At shutdown, water at up to 4 bar must draw heat from the flat underside of a diffusion pump's boiler plate, 222 mm in diameter, through a circuit that is empty during heating, when the plate may reach about 450 °C if it boils dry. From the pump's axis and that underside, with angles anticlockwise from the drain as seen from above, both ends run outward through 18 mm skirt slots at ±17.5° into 10.2 mm socket bores, 30.5 mm either side of the drain's line, ending 137.4 mm out and 12.1 mm down. Inside the skirt the room lies between radii of 87 and 112 mm, less a 20 mm square sump at 0°, a strap 16 mm wide that reaches 5.1 mm down at 45°, and a terminal panel at 180° whose top is 11 mm down; 300 are needed yearly.

The circuit is one loop of 10 x 1 mm tube, brazed under the rim of the plate. I use 304 because the loop is empty and as hot as the plate during every heating, and copper would scale in air at 450 °C.

The loop has a radius of 102 mm, which leaves 10 mm to the heater clamp and 5 mm to the skirt. It touches the plate over 224°, about 400 mm of length. Under the plate the 10 mm tube clears the terminal panel by 0.9 mm, so a 12 mm one would not fit.

Near the strap the tube lies 7 mm lower and passes 2 mm beneath it, then climbs to the plate over 25°. The other end descends in the same way, so both leave at one level, either side of the sump. Their outward bends have a radius of 35 mm, 3.5 times the tube's diameter.

Pressure hardly loads the wall: 0.4 × 4.5/1 is about 2 MPa. The cooling time is to be tested.

CAD program (FreeCAD, mm):

```python
"""Quick-cool coil, way up as fitted.

The origin is on the pump's axis, 12.1 mm below the underside of the boiler plate; the drain lies toward +Y.
"""

import math
import FreeCAD as App
import Part
from FreeCAD import Vector

PIPE_D = 10
PIPE_T, BEND_R = 1, 35
QUICK_R, QUICK_OUT, QUICK_DROP, QUICK_RAMP, QUICK_L = 102, 55, 7, 25, 16
QUICK_DIP = 16  # degrees for which it stays low, under the boiler strap
QUICK_END = (App.Rotation(Vector(0, 0, 1), QUICK_OUT).multVec(Vector(QUICK_R + BEND_R, QUICK_L, 0))
             + Vector(-BEND_R, QUICK_L, 0))
QUICK_START = Vector(-QUICK_END.x, QUICK_END.y, 0)
QUICK_TAIL = [QUICK_L, (BEND_R, -QUICK_OUT, 0), QUICK_L]
QUICK_COIL = [*QUICK_TAIL, (QUICK_R, QUICK_DIP, 0), (QUICK_R, QUICK_RAMP, QUICK_DROP),
              (QUICK_R, 180 + 2 * (QUICK_OUT - QUICK_RAMP) - QUICK_DIP, 0), (QUICK_R, QUICK_RAMP, -QUICK_DROP), *QUICK_TAIL]


def outward(angle):
    return Vector(math.cos(math.radians(angle)), math.sin(math.radians(angle)), 0)


def course(start, heading, moves):
    """Centre line of a bent tube."""
    at, edges = start, []
    for move in moves:
        if isinstance(move, tuple):
            r, angle, rise = move
            spoke = outward(heading - math.copysign(90, angle))
            axis = Vector(0, 0, math.copysign(1, rise or angle))
            if rise:
                bend = Part.makeHelix(abs(360 * rise / angle), abs(rise), r, 0, angle * rise < 0).Edges[0]
            else:
                bend = Part.makeCircle(r, Vector(0, 0, 0), Vector(0, 0, 1), 0, abs(angle))
            bend.Placement = App.Placement(at - spoke * r, App.Rotation(spoke, axis.cross(spoke), axis, "ZXY"))
            edges.append(bend)
            heading += angle
        else:
            edges.append(Part.makeLine(at, at + outward(heading) * move))
        at = edges[-1].Vertexes[-1].Point
    return Part.Wire(edges)


start = QUICK_START
heading = -90
moves = QUICK_COIL

path = course(start, heading, moves)


def rod(r):
    """Solid round bar along the centre line."""
    profile = Part.Wire([Part.makeCircle(r, start, outward(heading))])
    return path.makePipeShell([profile], True, True)


result = rod(PIPE_D / 2).cut(rod(PIPE_D / 2 - PIPE_T))
Part.show(result)
```
